Job: close the top of the rig's welded diesel tank and carry its filler.

The tank's walls form a level rim, 540 × 800 mm outside, of 4 mm sheet. The filler is a bought unit with strainer, dipstick and breather. It hangs in the middle. Its body is 120 mm across and reaches 300 mm down; its flange is 164 mm square and 12 mm thick. Four M8 × 20 bolts hold it, on a 130 mm square, and a seal lies under the flange. It is unbolted for cleaning, and nobody can reach under the lid to hold a nut.

The rig shakes on rough roads, and the tank sits in a closed bay at the rear. We make 30 tanks a year.

Because no nut can be held inside, the four bolts must find their thread in the lid itself. An M8 × 20 bolt passes 12 mm of flange and has 8 mm left, so the lid is 8 mm thick and takes all of it. That is one bolt diameter of thread, enough for a light filler unit.

These four holes go right through into the tank, and the filler's seal doesn't close them: along dry threads, diesel that splashes up can creep out under the bolt heads and into the closed bay. The bolts therefore go in with a medium-strength thread locker that seals against diesel, on clean threads, and with fresh locker each time the filler has been off. It also keeps them from shaking loose, and a hand spanner still undoes them for cleaning.

The blank is 540 × 800 mm, flush with the tank's rim, and is welded on all round. In S235 it weighs about 26 kg. It stays flat under the filler's seal without a welded-on ring, which thin sheet would need.

The middle hole is 122 mm, 1 mm clear round the 120 mm body. The four holes for the bolts, tapped M8, lie on the 130 mm square.

The part in CadQuery (millimetres):

```python
"""Fuel tank lid."""

import cadquery as cq

FUEL_TANK = (540, 800, 330)
TANK_LID = 8


def tank_lid(tank):
    return (
        cq.Workplane("XY")
        .rect(*tank[:2])
        .circle(122 / 2)
        .rarray(130, 130, 2, 2)
        .circle(8 / 2)  # tapped M8 right through; thread locker on the bolts seals them against diesel
        .extrude(TANK_LID)
    )


def make_fuel_tank_lid():
    return tank_lid(FUEL_TANK)


result = make_fuel_tank_lid()
```
